A cover closes the top of a box holding wafer frames and backs a wire lock. Datum: box centre; x right, y back, z up from the cover's underside; millimetres.

- Side walls: faces at x ±184.5, with 2 wide grooves to x ±189.5. The box runs from y -193 to 193.
- A bridge above takes four M3 screws at x ±172, y ±45.
- Wire lock: an upright 2.5 steel bar swings at radius 47 about x 192, y -156. It enters from the front and must stop at x 157.1, y -124.6. Frames there push it toward its axis with 24 N at this cover.
- At the left wall, a strip 34 long and 1.5 thick, centred at y -141, rises to z 0.5. It keeps a lock comb in the wall, which slides up and down through the groove at x -193.4 to -184.7, up to 21.4 wide about the same y.
- A gripper needs a gap 50 wide and 15 deep at the middle of the front edge.
- Wiped with isopropanol; 200 a year.

Everything this cover does lies in its outline, so I laser cut it from 1.5 mm 6061-T6 sheet and leave it flat. It is 378 wide, which puts 4.5 mm in each wall groove with 0.5 to spare.

The right front corner is cut away on a 50 mm radius about the lock's axis, so the bar swings clear. The cut ends in a round seat 3.5 wide. Its end stops the bar, and its wall backs the bar when frames push. The 24 N bears on 1.5 mm of edge, along a line: by Hertz it peaks at about 260 MPa, where the bar's 1.25 radius lies in the seat's 1.75. 6061-T6 starts to yield under such a line at about 460 MPa, so the edge holds.

The gripper's relief is an arc of 100 mm radius, 20 deep from the box's front at the middle and still 16.8 at 25 mm off centre. A 38 mm notch at the left clears the strip and the comb.

Plain 3.4 holes take the screws. Sheet this thin has no depth for countersinks, so the heads must be buttons.

The part in CadQuery (millimetres):

```python
"""Top cover."""

import cadquery as cq

DEPTH = 386
RIB_SPAN = 369
FRONT = -DEPTH / 2
SHEET_T = 1.5
GROOVE_SPAN = 379
SHEET_W = GROOVE_SPAN - 1
SHEET_L = DEPTH - 2
RELIEF_R, RELIEF_DEPTH, LOBE_R, SHEET_R = 100, 20, 12, 2
COVER_SCREWS = [(x, y) for x in (-172, 172) for y in (-45, 45)]  # outside the wafer and its tape
M3_CLEAR = 3.4
WIRE_D = 2.5
BAIL_X = 192
BAIL_Y = -156
BAIL_R = 47
SHUT = -222  # the arms' heading when shut: past dead centre, so that the frames push it home
SWING_R, SEAT_R, SEAT_L = BAIL_R + 3, WIRE_D / 2 + 0.5, 2  # the bar swings clear into a seat in the sheet
COMB_Y = -141
KEEPER_L = 34


def bail_cutout():
    """Room in a sheet for the bail's swing, which ends in a round seat."""
    swing = cq.Workplane().circle(SWING_R).extrude(SHEET_T)
    half = cq.Workplane().center(0, SEAT_L + SWING_R).rect(3 * SWING_R, 2 * SWING_R).extrude(SHEET_T)
    # The seat's end stops the bar, and its inner wall backs it when the frames bow it
    seat = (
        cq.Workplane()
        .center(BAIL_R, SEAT_R - WIRE_D / 2 + SEAT_L)
        .slot2D(2 * SEAT_L + 2 * SEAT_R, 2 * SEAT_R, 90)
        .extrude(SHEET_T)
    )
    below = cq.Workplane().center(0, -SWING_R / 2).rect(2 * SWING_R, SWING_R).extrude(SHEET_T)
    return (
        swing.intersect(half)
        .union(seat)
        .rotate((0, 0, 0), (0, 0, 1), SHUT)
        .union(below)
        .translate((BAIL_X, BAIL_Y, 0))
    )


screws = COVER_SCREWS

cover = (
    cq.Workplane()
    .rect(SHEET_W, SHEET_L)
    .extrude(SHEET_T)
    .edges("|Z")
    .fillet(SHEET_R)
    .cut(bail_cutout())
    .edges("|Z")
    .edges(cq.selectors.NearestToPointSelector((BAIL_X - SWING_R, -SHEET_L / 2, SHEET_T / 2)))
    .fillet(LOBE_R)
)

# Relief for the tool's gripper
relief = cq.Workplane().center(0, FRONT + RELIEF_DEPTH - RELIEF_R).circle(RELIEF_R).extrude(SHEET_T)

# Notch round the comb and the strip that keeps it in the wall
notch = (
    cq.Workplane()
    .center(-SHEET_W / 2, COMB_Y)
    .rect(SHEET_W - RIB_SPAN + 3 * SHEET_T, KEEPER_L + 2 * SHEET_R)
    .extrude(SHEET_T)
    .edges("|Z")
    .fillet(SHEET_R)
)

holes = cq.Workplane().pushPoints(screws).circle(M3_CLEAR / 2).extrude(SHEET_T)

result = cover.cut(relief).cut(notch).cut(holes)
```
